A rotor pole is a stack of steel sheets with sharp corners, and 2 mm enamelled wire is wound round it under tension. Design the piece that sits on the pole's end and leads the wire round the turn.

The pole's end face is flat, 80 wide. Radially, the space between yoke and shoe runs from 68 to 105 from the shaft's axis, with 0.5 of insulating paper at top and bottom. More paper, 0.5 thick, lies along the pole's two sides, so the piece mustn't be wider than the bare pole.

It spins at 1,500 rpm, is varnished and baked with the winding, and must stand 180 °C and insulate. There are four poles with two ends each: 3,200 a year.

3,200 a year of one small insulating shape suits a mould, and BMC, a glass-filled polyester, keeps its shape at 180 °C.

The cheek is 80 wide like the bare pole, 36 high to leave the paper its 0.5 on each side, and 10 thick. Its two outer edges are rounded to radius 8, four times the wire's diameter, so the enamel on the outside of the bend stretches by only 11%, which winding wire stands, and the coil's corner lies on a solid backing.

A solid block would cure slowly and sink. Three pockets, 27 x 19 and 6 deep, open toward the pole, where the wire never goes. They leave a face 4 thick, ribs of 4 between them to back it, and end walls of 7.5. The wire presses where it bends, so the end walls carry its tension into the pole.

The mould parts at the flat back. The pockets taper by 3 degrees, and the long sides lean in by 0.25 over the thickness for release.

CAD program (build123d, mm):

```python
"""Pole cheek. Rounds the end of a pole for the wire; as wide as the bare pole.

x runs radially, with x = 0 at 86.5 from the shaft's axis; the back, z = 0, sits on the pole's end.
"""

from build123d import *

POLE_W = 80
COIL_R = (68, 105)
POLE_LINER_T = 0.5
CHEEK_T = 10
CHEEK_R = 8
CHEEK_POCKETS = 23
CUT, KEEP = Mode.SUBTRACT, Mode.INTERSECT
X, Y, Z = Vector(1, 0, 0), Vector(0, 1, 0), Vector(0, 0, 1)
ALL = (-3000, 3000)


def grid_of(pitch, count, at=(0, 0)):
    return [(at[0] + (i - (count[0] - 1) / 2) * pitch[0], at[1] + (k - (count[1] - 1) / 2) * pitch[1]) for i in range(count[0]) for k in range(count[1])]


def about(middle, size):
    return middle - size / 2, middle + size / 2


def block(xs, ys, zs, r=0, along=None, mode=Mode.ADD):
    """A box between limits, with the edges along one axis, or all edges, rounded."""
    spans = [sorted(s) for s in (xs, ys, zs)]
    box = Solid.make_box(*(b - a for a, b in spans), Plane(origin=tuple(a for a, _ in spans)))
    add(box.fillet(r, box.edges().filter_by(along) if along else box.edges()) if r else box, mode=mode)


def prism(sketch, span, along="Z", mode=Mode.ADD):
    """A sketch of the other two coordinates, extruded along an axis."""
    plane = {"X": Plane.YZ.offset(span[0]), "Y": Plane.XZ.offset(-span[0]), "Z": Plane.XY.offset(span[0])}[along]
    add([Solid.extrude(face, (X, Y, Z)["XYZ".index(along)] * (span[1] - span[0])) for face in (plane * sketch).faces()], mode=mode)


def outline(points, r=0):
    with BuildSketch() as sketch:
        Polygon(*points, align=None)
        if r:
            fillet(sketch.vertices(), r)
    return sketch.sketch


def oblongs(points, width, height, r):
    with BuildSketch() as sketch:
        SlotOverall(max(width, height), 2 * r, rotation=90 * (height > width)) if 2 * r == min(width, height) else RectangleRounded(width, height, r)
    return Sketch([Pos(*p) * sketch.face() for p in points])


COIL_SPAN = (COIL_R[0] + POLE_LINER_T, COIL_R[1] - POLE_LINER_T)
COIL_H = COIL_SPAN[1] - COIL_SPAN[0]

with BuildPart() as part:
    block(about(0, COIL_H), about(0, POLE_W), (0, CHEEK_T))
    fillet(part.edges().filter_by(Axis.X).group_by(Axis.Z)[-1], CHEEK_R)
    prism(outline([(-COIL_H / 2, 0), (COIL_H / 2, 0), (COIL_H / 2 - 0.5, 2 * CHEEK_T), (0.5 - COIL_H / 2, 2 * CHEEK_T)]), ALL, "Y", KEEP)
    extrude(oblongs(grid_of((0, CHEEK_POCKETS), (1, 3)), COIL_H - 9, 19, 3), CHEEK_T - 4, taper=3, mode=CUT)

result = part.part
```
